We need the coloured band that wraps the tail of a fire-fighting robot, protects the thin apron behind it and backs the corner rails. Measure from the floor under the middle axle, x toward the tail.

- Apron: outer faces at x = 1,170 and y = ±497, corners of radius 50, flat from 500 to 620 above the floor.
- Side bands: 3 mm thick, both ending at x = 889.
- Rails: held by M8 bolts from inside, at heights of 539 and 581, at y = ±277 on the tail and x = 950 on each side. Their backs will be cast to suit your outer face; stay within 5 mm of the apron.

It sees scrapes at walking pace, heat and water. 20 a year.

The band has to follow the apron closely and end level with its neighbours. I make it from 3.04 mm S235, the thickness of the side bands, so that the outer faces line up. It uses the full 120 mm of flat apron.

One strip goes round the whole tail, about 1.52 m long when flat. A joint in the middle would put two raw ends where things scrape. The laser cuts outline and holes, and the two corners are then rolled to an inside radius of 50, which is the apron's outside.

The ends stop at x = 890, which leaves 1 mm to each side band for paint and tolerance. Eight holes of 9 mm give the M8 bolts half a millimetre all round, since rolling shifts holes along the strip. With no tooling to pay back, 20 a year suit this well.

CAD program (CadQuery, mm):

```python
"""Rear band."""

import cadquery as cq

CLEAR = {3: 3.4, 4: 4.5, 5: 5.5, 6: 6.6, 8: 9, 10: 11, 12: 13.5, 16: 17.5}  # clearance holes for M3 to M16 screws
SHEET = 3.04
SILL_Z = 620
HALF = 497
EDGE_R = 50
TAIL_X = 1170
FLAT_Y = HALF - EDGE_R  # where the rolled edges begin
BAND_Z = 500
BAND_X = 890
RAIL_Z = 539
RAIL_PITCH = 42
RAIL_LEG = 215
RAIL_SCREW = 45


def wrap(out):
    """A block that fills the tail end of the body, its outside standing out from the covers."""
    return (
        cq.Workplane("XY", origin=(BAND_X, 0, BAND_Z))
        .box(TAIL_X + out - BAND_X, 2 * (HALF + out), SILL_Z - BAND_Z, centered=(False, True, False))
        .edges("|Z and >X")
        .fillet(EDGE_R + out)
    )


along = RAIL_SCREW - RAIL_LEG
screw_x = TAIL_X - EDGE_R + along
screw_y = FLAT_Y + along
screw_z = (RAIL_Z, RAIL_Z + RAIL_PITCH)

side_holes = (
    cq.Workplane("XZ")
    .pushPoints([(screw_x, z) for z in screw_z])
    .circle(CLEAR[8] / 2)
    .extrude(HALF + 2 * SHEET, both=True)
)
end_holes = (
    cq.Workplane("YZ")
    .workplane(offset=TAIL_X - SHEET)
    .pushPoints([(y, z) for y in (-screw_y, screw_y) for z in screw_z])
    .circle(CLEAR[8] / 2)
    .extrude(3 * SHEET)
)

band = wrap(SHEET).cut(wrap(0)).cut(side_holes).cut(end_holes)

result = band
```
